Disinfectant is poured into a robot's tank through this neck, and the tank is cleaned through it. Zero is the upper face of the tank's cover; heights in mm.
- The cover is polypropylene, 4 thick, with a 108.2 hole. The joint is permanent and airtight, and pulling the bung must not load it alone.
- The neck may not stand above the cover, so that spills run in.
- A lift-out strainer hangs inside: basket 96 across, flange 102.4 across and 2 thick, its underside at −16.
- A silicone bung, 103.6 across, stands on that flange and seals on the bore above it.
- With the strainer out, a hand must pass: at least 85 clear.
- 600 a year.

The neck is a ring with steps inside and out, at a volume that hardly pays for a mould. PP pressure pipe of 110 x 6.3 already has nearly the right wall and welds to the cover, so a short ring of it is turned.

Outside, a spigot of 108 fills the cover's hole for 4. Below it the pipe keeps its full 110. That shoulder bears on the cover's underside when the bung is pulled up, and helps the weld.

Inside, the mouth is bored to 103 down to −16. The bung is squeezed by 0.6 on the diameter there. Below, the bore is the pipe's nominal 97.4. The pipe's wall is 6.3 at least and may be up to 0.9 thicker, which would leave 95.6 and stop the basket, so a tight pipe is skimmed to 97.4 in the same chucking. That bore passes the basket and a hand, and its shoulder, 2.8 wide, carries the strainer's flange.

The mouth opens to 104.5 at the top to lead the bung in. The ring is 22 long and ends flush with the cover.

The model, in FreeCAD:

```python
"""Filler neck. Hangs in the cover, flush with its top at z = 0, so that a spill runs into the tank. The strainer lies on its shoulder, under the bung."""

import FreeCAD as App
import Part
from FreeCAD import Vector

TANK_COVER_T = 4
NECK_D, NECK_WALL, NECK_L = 110, 6.3, 22  # PP pressure pipe 110 x 6.3; a hand passes it to clean the tank
NECK_SPIGOT, NECK_MOUTH = 108, (103, 16)  # in the cover; bore and depth for strainer and bung


def turned(profile):
    """Revolves corners (diameter, z) about z."""
    points = [Vector(d / 2, 0, z) for d, z in profile]
    face = Part.Face(Part.makePolygon(points + points[:1]))
    return face.revolve(Vector(0, 0, 0), Vector(0, 0, 1), 360)


def step_up(d, z, way):
    """A shaft's diameter that begins at z with a lead-in."""
    return [(d - 1, z), (d, z + way * 0.5)]


NECK_BORE = NECK_D - 2 * NECK_WALL
NECK_OUTSIDE = [*step_up(NECK_SPIGOT, 0, -1), (NECK_SPIGOT, -TANK_COVER_T), (NECK_D, -TANK_COVER_T)]
NECK_INSIDE = [(NECK_MOUTH[0] + 1.5, 0), (NECK_MOUTH[0], -2), (NECK_MOUTH[0], -NECK_MOUTH[1]), (NECK_BORE, -NECK_MOUTH[1])]

neck = turned([*NECK_OUTSIDE, (NECK_D, -NECK_L), (NECK_BORE, -NECK_L), *NECK_INSIDE[::-1]])

result = neck
Part.show(result)
```
